- Side wall of a removable stacker with seven levels of microplates; the left one, seen from the carousel's axis.
- Datum: the stacker's centre line, front face and foot.
- End plates, 8 mm thick, close the 532 mm height. Their edges lie 44.2 from the centre line, with M3 threads 16 and 94 back, 4 from each end.
- Ware 85.48 wide slides in from the front, between guides 43.2 from the centre line.
- Seven ledges, 1.5 thick, have their tops 14 up and every 69 above. Each has two tabs, 2.4 x 1.5, 32 and 78 back, which end outside in heads 4.2 across and 0.5 thick.
- Room: a 40° share of the circle; the front is 241 from the axis.
- Load: half of a 50 N stacker, which should be light to lift.
- Dry heat, 180 °C.
- 1,350 a year of this hand.

A thin wall that guides ware and survives 180 °C suits 1 mm stainless 304. It is punched on a turret press, which forms the dimples in the same set-up as the holes, and then folded.

Fourteen dimples stand 1 mm inwards and leave 43.2 - 42.74 = 0.46 mm beside the ware. Their 7 mm flats reach 2.75 mm above the ledges, where they meet the ware's lower edge. Each has a 3 mm hole for a tab, and its hollow outer side sinks the tab's head 0.5 mm below the surface.

Seven windows of 80 x 54 mm and a lower one at the top take out about 0.25 kg. Bands 15 mm high remain for the ledges.

An 8 mm flange, turned outwards, stiffens the front edge and gives entering ware a 2 mm radius. The rear edge has none: 131 mm from the axis the stacker's share ends 131 x tan 20° = 47.7 mm from the centre line, just 2.5 mm outside the wall.

The part in build123d (millimetres):

```python
"""Left wall; y = 0 is its inner face, 44.2 from the stacker's centre line, x = 0 the front face and z = 0 the foot."""

from build123d import *

SHEET = 1.5  # only the default of folded(); this wall's thickness and inside bend radius are WALL_T
STACKER_H = 532
END_T = 8
LEVELS, PITCH, FIRST_LEVEL = 7, 69, 14
WALL_T, WALL_D, WALL_FLANGE = 1, 110, 8
WINDOW_L, WINDOW_H, WINDOW_X, WINDOW_R, TOP_WINDOW_H, TOP_WINDOW_Z = 80, 54, -54, 6, 21, 506
LEDGE_T = 1.5
LEDGE_X = -55
LEDGE_Z = [FIRST_LEVEL - LEDGE_T / 2 + k * PITCH for k in range(LEVELS)]
TAB_PITCH = 46
TAB_HOLE = 3
DIMPLE_D, DIMPLE_H = 7, 1
WALL_SCREWS = [(x, z) for x in (-16, -94) for z in (END_T / 2, STACKER_H - END_T / 2)]
CLEAR = {2: 2.4, 3: 3.4, 4: 4.5, 5: 5.5}
UP = (Align.CENTER, Align.CENTER, Align.MIN)
Y = Vector(0, 1, 0)
Z = Vector(0, 0, 1)


def facing(point, way):
    return Location(Plane(point, z_dir=way))


def folded(plane, points, length, t=SHEET):
    """Sheet that lies left of the points, with bends of inside radius t, extruded from the plane."""
    ways = [(Vector(b) - Vector(a)).normalized() for a, b in zip(points, points[1:])]
    left = [Vector(p) + Z.cross(u + v) * (t / (1 + u.dot(v))) for p, u, v in zip(points, ways[:1] + ways, ways + ways[-1:])]
    with BuildPart() as strip:
        with BuildSketch(plane) as section:
            Polygon(*points, *left[::-1], align=None)
            for a, b, u, v in zip(points[1:], left[1:], ways, ways[1:]):
                for corner, radius in zip((a, b), (2 * t, t) if u.cross(v).Z > 0 else (t, 2 * t)):
                    fillet(section.vertices().sort_by_distance(corner)[0], radius)
        extrude(amount=length, dir=plane.z_dir)
    return strip.part


side = 1

dimples = [facing((LEDGE_X + k * TAB_PITCH / 2, 0, z), -Y) for z in LEDGE_Z for k in (-1, 1)]
with BuildPart() as wall:
    add(folded(Plane.XY, [(-WALL_D, 0), (0, 0), (0, WALL_FLANGE)], STACKER_H, WALL_T))
    with BuildSketch(Plane.XZ):
        with Locations(*[(WINDOW_X, z + PITCH / 2) for z in LEDGE_Z]):
            RectangleRounded(WINDOW_L, WINDOW_H, WINDOW_R)
        with Locations((WINDOW_X, TOP_WINDOW_Z)):
            RectangleRounded(WINDOW_L, TOP_WINDOW_H, WINDOW_R)
        with Locations(*WALL_SCREWS):
            Circle(CLEAR[3] / 2)
    extrude(amount=-WALL_T, mode=Mode.SUBTRACT)
    for sunk, mode in ((0, Mode.ADD), (WALL_T, Mode.SUBTRACT)):  # dimples guide the plates and hide the staked tabs
        with Locations(*[place * Pos(0, 0, -sunk) for place in dimples]):
            Cone(DIMPLE_D / 2 + DIMPLE_H, DIMPLE_D / 2, DIMPLE_H, align=UP, mode=mode)
    with Locations(*dimples):
        Cylinder(TAB_HOLE / 2, 4 * WALL_T, mode=Mode.SUBTRACT)
    if side < 0:
        mirror(about=Plane.XZ, mode=Mode.REPLACE)

result = wall.part
```
